- Ties a micrometer spindle to the slide that it moves, so that the spindle can pull as well as push. It is screwed on and off by hand.
- Distances are from the front of the receiver's 24.5 mm flange, on which it is tightened with 1.5 N m, with anti-seize on thread and face. The receiver has an M22 x 1 thread from 2 to 7 mm.
- Inside, a ball bearing 19.05 mm across and 5.56 mm wide is pressed outward by springs with up to 156 N. Its outer face must be held at 20.7 mm. The bearing has to find the spindle's axis by itself.
- The micrometer's fixed stem, 12.7 mm across, comes to within 22.2 mm at full travel, and its bracket to 22.8 mm.
- A plate passes 15.15 mm from the axis.
- In air, baked at 200 °C.
- 200 a year, two for each unit.

This is a cap with an inner lip: the thread draws it onto the receiver's flange, and the lip holds the bearing at 20.7 mm. Because it stops on the flange, the springs' force doesn't depend on how hard it is tightened. At a friction of 0.15, 1.5 N m clamps it with about 400 N, well over the springs' 156 N.

The bearing's bore is 19.3 mm, which lets it shift 0.12 mm each way, so a spindle slightly off the axis isn't forced. The bearing goes in through the threaded end. The lip is 1.5 mm thick, sheared by 156 / (π x 19.3 x 1.5) = 1.7 MPa. Its 16 mm mouth clears the stem.

At 22.2 mm long it stays 0.6 mm off the bracket, and at 28.6 mm across it passes the plate with 0.85 mm. A diamond knurl gives the fingers a grip for the torque; the ends are plain and rounded.

It is turned from 303 stainless, with knurl, thread and bearing seat in one chucking, so that the lip lies square to the thread.

CAD program (CadQuery, mm):

```python
"""Coupling collar. Knurled; screwed home on the receiver's flange, its lip holds the bearing against the springs."""

from math import cos, pi, radians, sin
import cadquery as cq

EDGE, BREAK = 0.5, 0.3  # how far the knurl's end chamfers run on below its root, and the bearing seat's lead-in
KNURL_PITCH, KNURL_DEPTH, KNURL_HELIX = 1.2, 0.5, 30  # diamond knurl DIN 82 RGE, flanks at 90 degrees
KNURL_STEP = KNURL_PITCH / sin(radians(KNURL_HELIX))  # from groove to groove along the axis
RECEIVER_D = 22
COLLAR_D = 28.6
COLLAR_L = 22.2
COLLAR_MOUTH = 16
COLLAR_BAND, COLLAR_ROUNDS = 3, (1, 2.5)  # plain ends, rounded toward the receiver's flange and toward the micrometer
COLLAR_KNURL = (COLLAR_BAND, COLLAR_L - COLLAR_BAND)
COLLAR_LIP, COLLAR_THREAD_L, COLLAR_RELIEF_D, COLLAR_RELIEF_L = 1.5, 10, 22.4, 4
COLLAR_SEAT_D, COLLAR_SEAT_AT = 19.3, COLLAR_THREAD_L + COLLAR_RELIEF_L  # the bearing finds the spindle's axis on the lip


def knurl_teeth(d):
    return round(pi * d * cos(radians(KNURL_HELIX)) / KNURL_PITCH)


def pyramid(base, tip):
    """A solid with flat flanks from the base's corners to the tip."""
    outlines = [base] + [[a, b, tip] for a, b in zip(base, base[1:] + base[:1])]
    faces = [cq.Face.makeFromWires(cq.Wire.makePolygon(points, close=True)) for points in outlines]
    return cq.Workplane(obj=cq.Solid.makeSolid(cq.Shell.makeShell(faces)))


def knurl(d, z0, z1):
    """Rows of diamond teeth of diameter d on a core at their root; the band has chamfered ends, and a tooth on +X in its middle."""
    root, count, rows = d / 2 - KNURL_DEPTH, knurl_teeth(d), round((z1 - z0) / KNURL_STEP)
    height = 1.1 * KNURL_DEPTH  # a tooth's foot lies inside the core
    band = (
        cq.Workplane("XZ")
        .polyline([(root - EDGE, z0 - EDGE), (root + (z1 - z0) / 2, (z0 + z1) / 2), (root - EDGE, z1 + EDGE)])
        .close()
        .extrude(KNURL_STEP, both=True)
    )
    length = height * KNURL_STEP / KNURL_PITCH
    width = length * 2 * pi * root / count / KNURL_STEP
    foot = d / 2 - height
    tooth = pyramid([(foot, width, 0), (foot, 0, length), (foot, -width, 0), (foot, 0, -length)], (d / 2, 0, 0))
    teeth = []
    for row in range(-rows, rows + 1):
        first = tooth.translate((0, 0, (z0 + z1 + row * KNURL_STEP) / 2)).intersect(band).solids().val()
        teeth += [first.rotate((0, 0, 0), (0, 0, 1), (k + row / 2) * 360 / count) for k in range(count)]
    return cq.Workplane().newObject(teeth)


core = COLLAR_D - 2 * KNURL_DEPTH
collar = (
    cq.Workplane("XZ")
    .polyline([
        (RECEIVER_D / 2, 0),
        (core / 2, 0),
        (core / 2, COLLAR_L),
        (COLLAR_MOUTH / 2, COLLAR_L),
        (COLLAR_MOUTH / 2, COLLAR_L - COLLAR_LIP),
        (COLLAR_SEAT_D / 2, COLLAR_L - COLLAR_LIP),
        (COLLAR_SEAT_D / 2, COLLAR_SEAT_AT + BREAK),
        (COLLAR_SEAT_D / 2 + BREAK, COLLAR_SEAT_AT),
        (COLLAR_RELIEF_D / 2, COLLAR_SEAT_AT),
        (COLLAR_RELIEF_D / 2, COLLAR_THREAD_L),
        (RECEIVER_D / 2, COLLAR_THREAD_L),  # M22 x 1
    ])
    .close()
    .revolve(360, (0, 0, 0), (0, 1, 0))
)
collar = collar.faces("<Z").edges(cq.selectors.RadiusNthSelector(-1)).fillet(COLLAR_ROUNDS[0])
collar = collar.faces(">Z").edges(cq.selectors.RadiusNthSelector(-1)).fillet(COLLAR_ROUNDS[1])
collar = collar.union(knurl(COLLAR_D, *COLLAR_KNURL), clean=False)

result = collar
```
